A 5 inch touchscreen has to sit flush in the sloping head of a router and lift out as a unit, to give access to the electronics beneath. The screen's cover glass is 126 x 80 x 1.1 mm with R4 corners. Its display body, 120 x 75 and 4 thick, is centred behind the glass. Foam tape 0.5 thick holds the glass by its margin. The head has a recess of 143 x 85, 4 deep, with R16.5 corners, and M2.5 inserts in its floor on a 134.5 x 48 rectangle about the same centre; the floor is open under the display. Fingers press on the glass, and wood dust settles on it. Twenty are needed each year.

The frame fills the recess with 0.5 mm to spare all round: 142 x 84 x 4, corners R16. PA12 powder printing suits the number, and paint matches it to the head.

The glass lies in a rebate 1.6 deep, the sum of glass and tape, so its face is level with the frame and dust finds no step. The rebate is 0.7 larger than the glass. The opening for the display is 121 x 76. Between the two a ledge remains, 2.85 wide at the ends and 2.35 along the sides and 2.4 thick, and the tape sticks to it.

The frame is only 1.65 wide above and below the glass, so all four screws are at the ends, where there is 7.6. At the glass's corners the frame's own R16 thins the rim to 0.9; it is only 1.6 high there and stands on solid material 2.4 thick, so it can still be printed. Their button heads are 1.4 high and sit in recesses 1.6 deep, below the surface. Taking out these four screws frees frame and screen together.

CAD program (CadQuery, mm):

```python
"""Screen frame."""

import cadquery as cq

GLASS = (126, 80, 4)
GLASS_T = 1.1
TAPE_T = 0.5
LCD = (120, 75, 4)
FRAME, FRAME_T, FRAME_HOLES, FRAME_SEAT = (142, 84, 16), 4, (134.5, 48), 1.6
CLEAR = {2: 2.4, 2.5: 2.9, 3: 3.4, 4: 4.5, 5: 5.5}


def rounded(width, depth, radius):
    return cq.Sketch().rect(width, depth).vertices().fillet(radius)


def screen_opening():
    return rounded(LCD[0] + 1, LCD[1] + 1, 1)


# Carries the touchscreen, and lifts out with it to open the head
result = (
    cq.Workplane("XY")
    .placeSketch(rounded(*FRAME))
    .extrude(-FRAME_T)
    .faces(">Z").workplane(origin=(0, 0, 0))
    .placeSketch(rounded(GLASS[0] + 0.7, GLASS[1] + 0.7, GLASS[2] + 0.35))
    .cutBlind(-GLASS_T - TAPE_T)
    .faces(">Z").workplane(origin=(0, 0, 0))
    .placeSketch(screen_opening())
    .cutBlind(-FRAME_T)
    .faces(">Z").workplane(origin=(0, 0, 0))
    .rarray(*FRAME_HOLES, 2, 2)
    .cboreHole(CLEAR[2.5], 5.2, FRAME_SEAT)
)
```
